Wires reach the tool post of a CNC lathe through a groove, 16 mm wide and 11 mm deep, in the top of the cross slide, and its open stretch has to be closed flush with the slide against hot chips and coolant. Measured from the slide's rear end, a screwed-on sheet cover lies on the slide up to 28 mm, the tool post's base stands on it from 284 mm onward, and the groove runs straight up to 300 mm, where it forks. The wires fill the lowest 9 mm of the groove, a seat may be milled into the slide to suit the part, and 300 are needed a year.

The tool post and the sheet cover are bolted down anyway, so they can hold this part too. It is a plain strip of 284 x 24 mm that reaches 15 mm under the post and 13 mm under the cover, and needs no screws of its own.

At the post it ends 1 mm before the groove forks. The seat in the slide thus stays a simple rectangle. Along both sides the strip rests on 4 mm of iron, so it only has to bridge the 16 mm groove.

Sheet of 1.9 mm can come out nearly 0.1 mm thicker or thinner, and if it stood proud, the tool post would rock on it. The seat is therefore milled 2 mm deep: the strip lies flush or up to 0.2 mm lower, and the wires keep their 9 mm. The corners have a radius of 4 mm, which an 8 mm cutter can match in the seat.

Chips would soon scrape off a coating, so the strip is bare stainless steel. It is laser cut, and its edges are brushed because so limp a strip does not suit the tumbler.

The part in CadQuery (millimetres):

```python
"""Groove cover. The tool post and the slide cover hold its ends down.
x is counted from the slide's middle, y rearward from the spindle's axis (the slide's rear end is at y = 180), z from the floor"""

import cadquery as cq

AXIS_Y = 490
T = 1.9
SLIDE_Y = (-330, 180)
SLIDE_TOP = 810
GROOVE_X = 48
GROOVE_WIDTH = 16
POST_Y = 303
POST_HALF = 83

POST_MIDDLE = POST_Y - AXIS_Y
GROOVE_COVER_Y = (POST_MIDDLE + POST_HALF - 15, SLIDE_Y[1] - 15)

result = (
    cq.Workplane("XY", origin=(GROOVE_X, sum(GROOVE_COVER_Y) / 2, SLIDE_TOP - T))
    .rect(GROOVE_WIDTH + 2 * 4, GROOVE_COVER_Y[1] - GROOVE_COVER_Y[0])
    .extrude(T)
    .edges("|Z")
    .fillet(4)
)
```
